This piece joins a robot arm to its gearmotor's pinion and carries the magnet that reports the arm's angle. It must take 10 N m at stall without working loose.

Measure z from the arm's face toward the motor. The plastic arm is 10 mm thick, with a central bore of 7.5. It takes four M4 x 16 screws at 0°, 90°, 180° and 270° on a 39 mm circle, whose tips may not pass its far face, and half of a 4 x 12 mm dowel at 225° on that circle. The steel pinion runs from z = 11 to 19: a 15 mm root with eight 4 mm round teeth centred on the root circle. Its end is tapped M4 for a central screw. The gear cover is at z = 20.5.

The ring magnet, 30 x 22 x 6, has its mid-plane at z = 17. A shield drum with a 50 mm bore goes over the core; its 2 mm lip, bored 46.2, lies against the arm. A sensor board faces the dowel. Make 4 a year.

A central screw that clamped plastic would lose its grip as the plastic crept, so the core is aluminium and the screw pulls metal on metal. It is turned for concentricity, then milled for the pinion, screws and dowel.

From the arm outward the steps are:
- a pilot of 7.46, 5.5 long, in the arm's bore;
- a 46 mm step, 2 high, inside the drum's lip;
- a flange of 50.08 up to z = 6, which the drum is pressed on. With 16 mm screws and a 10 mm arm, 6 puts the tips flush;
- a 28 mm neck up to z = 14, where the magnet sits, so its middle is at 17;
- a 21.8 mm nose up to z = 19, which centres the magnet.

The socket follows the pinion with 0.04 mm of play, 8 deep, the full length of its teeth. The wall outside the teeth is 1.4 mm. The dowel's hole is reamed to 3.98, so the dowel can't creep out toward the sensor.

CAD program (FreeCAD, mm):

```python
"""Hub core. Carries the arm on the pinion, so that the centre screw clamps metal only, and the ring magnet on its nose"""

import math
import FreeCAD as App
import Part
from FreeCAD import Vector

PLATE_T = 10
ARM_GAP = 1
CLEAR = {2.5: 2.9, 3: 3.4, 4: 4.5, 5: 5.5}
EDGE = 0.3  # lead-in and edge break
CASE_FRONT = 9.5
PINION_ROOT_D = 15
PINION_TEETH = 8
PINION_TOOTH_D = 4
PINION_L = 8
RING_BORE = 22
RING_W = 6
DIE_H = 0.5  # above the board; the dies lie in the magnet's mid-plane, where the shaft's end float changes no reading
BOND_LINE = 0.1  # glue under the holder, and again under the board
BOARD_T = 1
HOLDER_FLOOR = 1.8
SPLINE_PLAY = 0.04
PINION_GAP = 1.5  # from the gear cover to the pinion, and to the core's nose
HUB_BORE = 50
HUB_PRESS = 0.08
LIP_D = 46
LIP_T = 2
CORE_D, PILOT_D, PILOT_L, FIT_PLAY = 28, 7.5, 5.5, 0.04
DOWEL_D = 4
DOWEL_ANGLE = 225
DOWEL_PRESS = 0.02  # the core's hole is open toward the sensor, so it is reamed under size for its m6 dowel
HUB_SCREWS = 4
HUB_PCD = 39
HUB_SCREW_L = 16
ARM_T = 10
GLUE_GAP = 0.2


def sin(degrees):
    return math.sin(math.radians(degrees))


def cos(degrees):
    return math.cos(math.radians(degrees))


ARM_TO_COVER = ARM_GAP + PLATE_T + CASE_FRONT
CORE_L = ARM_TO_COVER - PINION_GAP
RING_SEAT = ARM_TO_COVER - (HOLDER_FLOOR + BOARD_T + 2 * BOND_LINE + DIE_H) - RING_W / 2
HUB_SCREW_SEAT = HUB_SCREW_L - ARM_T  # the core's flange; the screws end flush with the arm's far face
DOWEL_AT = (HUB_PCD / 2 * cos(DOWEL_ANGLE), HUB_PCD / 2 * sin(DOWEL_ANGLE))


def polar(radius, count, z):
    return [Vector(radius * cos(n * 360 / count), radius * sin(n * 360 / count), z) for n in range(count)]


bore_r = CLEAR[4] / 2
pilot_r = (PILOT_D - FIT_PLAY) / 2
flange_r = (HUB_BORE + HUB_PRESS) / 2
nose_r = (RING_BORE - GLUE_GAP) / 2

# half section, radius and height, with the centre screw's bore and the chamfers
section = [
    (bore_r, -PILOT_L),
    (pilot_r - EDGE, -PILOT_L),
    (pilot_r, -PILOT_L + EDGE),
    (pilot_r, 0),
    (LIP_D / 2, 0),
    (LIP_D / 2, LIP_T),
    (flange_r - 2 * EDGE, LIP_T),
    (flange_r, LIP_T + 2 * EDGE),
    (flange_r, HUB_SCREW_SEAT),
    (CORE_D / 2, HUB_SCREW_SEAT),
    (CORE_D / 2, RING_SEAT),
    (nose_r, RING_SEAT),
    (nose_r, CORE_L - EDGE),
    (nose_r - EDGE, CORE_L),
    (bore_r, CORE_L),
]
points = [Vector(r, 0, z) for r, z in section]
profile = Part.Face(Part.makePolygon(points + points[:1]))
core = profile.revolve(Vector(0, 0, 0), Vector(0, 0, 1), 360)

# socket for the gearmotor's pinion
socket_z = CORE_L - PINION_L
socket = Part.makeCylinder((PINION_ROOT_D + SPLINE_PLAY) / 2, PINION_L, Vector(0, 0, socket_z))
teeth = [
    Part.makeCylinder((PINION_TOOTH_D + SPLINE_PLAY) / 2, PINION_L, p)
    for p in polar(PINION_ROOT_D / 2, PINION_TEETH, socket_z)
]
core = core.cut(socket.multiFuse(teeth).removeSplitter())

for p in polar(HUB_PCD / 2, HUB_SCREWS, -PILOT_L):
    core = core.cut(Part.makeCylinder(CLEAR[4] / 2, PILOT_L + CORE_L, p))
core = core.cut(Part.makeCylinder((DOWEL_D - DOWEL_PRESS) / 2, PILOT_L + CORE_L, Vector(*DOWEL_AT, -PILOT_L)))

result = core.removeSplitter()
Part.show(result)
```
